- Last walkway panel at each end of a robot track; 80 a year.
- Datum: the bed's end (x = 0), its centre line (y = 0) and the bearers' top (z = 0).
- Bearers: flat tops from y = 220 to 270 on both sides, with M6 threads at x = 30 and 335, y = ±245.
- The end stop's plate stands at x = 0, and the next panel's half of the seam begins at x = 500.
- The carriage passes over the panel at z = 15 and beside it from y = ±465. Its arms pass underneath, outside the bearers, at z = −5.
- The panel must cover the guides out to at least y = ±450.
- Load: a person with tools, 1,500 N, anywhere, also at a corner. The carriage stands still meanwhile.
- Shoes, grinding dust, indoors.

The corner decides this panel. It is 920 wide, which leaves 5 mm to the carriage on each side, so it overhangs the bearers by 190. A person at the corner bends a strip about as wide as that overhang: 1,500 × 190 / (190 × 6²/6) = 250 N/mm². That is over the yield of S235 and under that of S355, so the plate is 6 mm S355. It sags 5 mm or more there, which is acceptable only because the carriage is parked.

Nothing may stand up into the carriage's path or trip anyone, so the four M6 screws are countersunk. Their 13.5 mm sinks go 3.25 deep and leave enough plate below.

The panel is laser cut to 498, a millimetre short at each end, with 2 mm corners and broken edges. It needs no folds or stiffeners, which the arms below would leave no room for.

CAD program (build123d, mm):

```python
"""Deck end panel. x = 0 is its middle, 250 from the bed's end; z = 0 is its underside, on the bearers."""

from build123d import *

DECK_W, DECK_T, PANEL_L, SEAM = 920, 6, 1000, 2  # the plate's rolled tread is left off
DECK_SCREW_XS, DECK_SCREW_Y, DECK_SINK = (-335, 30, 335), 245, 13.5  # along a full panel, from its middle; the end panel is the right half of one and takes the last two
END_PANEL_SCREW_XS = [x - PANEL_L / 4 for x in DECK_SCREW_XS[1:]]
EDGE_BREAK = 0.25


def grid(dx, dy, x=0, y=0):
    """The corners of a rectangle about x, y; two points if one side is 0."""
    return sorted({(x + i * dx / 2, y + j * dy / 2) for i in (-1, 1) for j in (-1, 1)})


def at_z(points, z):
    return [(x, y, z) for x, y in points]


def deck_screws(xs):
    return [point for x in xs for point in grid(0, 2 * DECK_SCREW_Y, x)]


def rims(part):
    """The edges of a plate's underside and top."""
    levels = part.edges().group_by(Axis.Z)
    return levels[0] + levels[-1]


def deck_outline(length):
    with BuildSketch() as outline:
        RectangleRounded(length - SEAM, DECK_W, 2)
    return outline.sketch


length = PANEL_L / 2
xs = END_PANEL_SCREW_XS

with BuildPart() as panel:
    extrude(deck_outline(length), DECK_T)
    chamfer(rims(panel), EDGE_BREAK)
    with Locations(*at_z(deck_screws(xs), DECK_T)):
        CounterSinkHole(7 / 2, DECK_SINK / 2, counter_sink_angle=90)

result = panel.part
```
